- Slides in a window of a 2 mm steel plate and carries one end of a track idler's axle.
- Datum: the axle's centre, at the plate face away from the idler; x is the direction of travel.
- Window: 16 high. Travel 13 mm in all, without grease, in grit.
- Axle: 7.98 across, ending 11 beyond the datum face.
- Idler bearing: its inner ring, 12.5 across, starts 6.5 on the other side of the datum face. Nothing may touch its outer ring.
- M4 guide screw: along x, 7 beyond the datum face, through block and axle. Its 7 mm head faces forward and must reach the axle.
- Spring: 13 across, round that screw, its front end 12 behind the axle, pushing forward with 89 N in the normal place, 190 N when pushed home 8 behind it, and 25 N at the front end of the travel, 5 ahead of it.
- Track: its pull also presses the block down on the window's lower edge, with up to 80 N.
- Room beyond the plate, under a cover: 15 deep, 22 high.
- 600 a year, four per robot.

Acetal slides dry on steel, and grease would only hold the grit. The load allows it: the track's 80 N on the plate's 2 mm edge, along the tongue's straight 20 mm, is about 2 MPa. In the bore, where the axle stands still, 190 N on 8 mm by nearly 18 is about 1.3 MPa.

The block is milled in three parts along the axle. The tongue in the window is 15.5 high, which leaves 0.5 of play. Beyond the plate the body is 20 high, so it overlaps the window's edges by 2 and can't fall through. It is 13 deep and fits under the cover. Toward the idler a 12 mm boss stops 0.1 short of the bearing. It is smaller than the inner ring, so it locates the idler without rubbing on the seal.

The axle's bore is blind, so its end is shut, but dust can still get in round the guide screw. It doesn't wear the bore, since the screw keeps the axle from turning. Block and axle do slide along the screw, so grit can widen the guide hole, but the window still guides the block. The 4.3 guide hole opens to 7.5 in front, so the screw's head passes through the plastic and stops on the axle. The block is 24 long, and its square rear face takes the spring. The face ends 12 beyond the plate, at the chamfer, and the spring reaches 13.5, so a short arc of its end coil overhangs; over four fifths of the coil still bears.

The model, in CadQuery:

```python
"""Tension block."""

import cadquery as cq

PLATE_T = 2  # plates and brackets
F608 = (8, 22, 7, 12.5)
WINDOW_H = 16
BLOCK_L, BLOCK_H, BLOCK_T, BLOCK_R, BLOCK_PLAY = 24, 20, 13, 2, 0.5
BLOCK_BOSS_D, BLOCK_BOSS_L, BLOCK_BORE_END = 12, 4.4, 11.5
GUIDE_OFF = 7
GUIDE_D = 4.3
GUIDE_HEAD_D = 7.5
BLOCK_FOOT = -PLATE_T - BLOCK_BOSS_L

block = (
    cq.Workplane("XY")
    .rect(BLOCK_L, BLOCK_H)
    .extrude(BLOCK_T)
    .edges("|Z")
    .fillet(BLOCK_R)
    .faces(">Z")
    .chamfer(1)
)
tongue = (
    cq.Workplane("XY")
    .rect(BLOCK_L, WINDOW_H - BLOCK_PLAY)
    .extrude(-PLATE_T)
    .edges("|Z")
    .fillet(BLOCK_R)
)
boss = cq.Workplane("XY").circle(BLOCK_BOSS_D / 2).extrude(BLOCK_FOOT)
bore = (
    cq.Workplane("XY", origin=(0, 0, BLOCK_FOOT))
    .circle(F608[0] / 2)
    .extrude(BLOCK_BORE_END - BLOCK_FOOT)
)
guide = cq.Workplane("YZ", origin=(0, 0, GUIDE_OFF))

result = (
    block.union(tongue)
    .union(boss)
    .cut(bore)
    .cut(guide.circle(GUIDE_D / 2).extrude(BLOCK_L, both=True))
    .cut(guide.circle(GUIDE_HEAD_D / 2).extrude(BLOCK_L))
)
```
